Stacks of plastic trays ride on a belt, and this part keeps the lowest tray in its lane. Take the lane's middle line and the belt's top as datum. The tray's rim reaches 198 mm to the side, or 200 mm with a second type of tray, and lies 12 to 22 mm above the belt. The belt's edge is at 190 mm. Beside it a steel bed, 2 mm below the belt's top, has two M5 threads at 209.7 mm, 240 mm apart. Lifting fingers come down beyond 177 mm either way from the middle between these threads. Trays arrive from both ends and may lean on the part with 100 N. 640 are needed a year.

Trays slide along the guide, so it is HDPE, which is slippery and does not scratch them. The bar is 20 mm high and so reaches 18 mm above the belt, overlapping the rim by 6 mm. It is 310 mm long, which leaves 22 mm to the fingers at each end.

With a width of 19 mm its face stands at 200.2 mm, 2.2 mm from the smaller tray. For the other tray the bar shifts outward by 3 mm, so each screw hole is a slot 5.6 mm wide with 3 mm of travel. The play is then 3.2 mm.

Both ends of the face fall back by 6 mm over 20 mm, so a tray that arrives askew is led in from either side.

The bar is milled from sawn strip, since no mould is needed. One weakness remains: only the screws' grip stops a hard knock from pushing it out to the wide setting.

The model, in CadQuery:

```python
"""Side guide. x runs along the lane, y toward its middle line, z up.

The origin lies on the bed, 2 below the belt's top, midway between the two threads with the bar at its narrow setting.
"""

import cadquery as cq

GUIDE_BAR = (310, 19, 20)
GUIDE_BOLT = 120
GUIDE_SLOT = (5.6, 3)

length, w, h = GUIDE_BAR
half, lead_in = length / 2, 20
slot_width, travel = GUIDE_SLOT

part = (
    cq.Workplane("XY")
    .polyline([(-half, -w / 2), (half, -w / 2), (half, w / 2 - 6), (half - lead_in, w / 2), (lead_in - half, w / 2), (-half, w / 2 - 6)])
    .close()
    .extrude(h)
)
slots = (
    cq.Workplane("XY")
    .pushPoints([(-GUIDE_BOLT, travel / 2), (GUIDE_BOLT, travel / 2)])
    .slot2D(travel + slot_width, slot_width, 90)
    .extrude(h)
)

result = part.cut(slots)
```
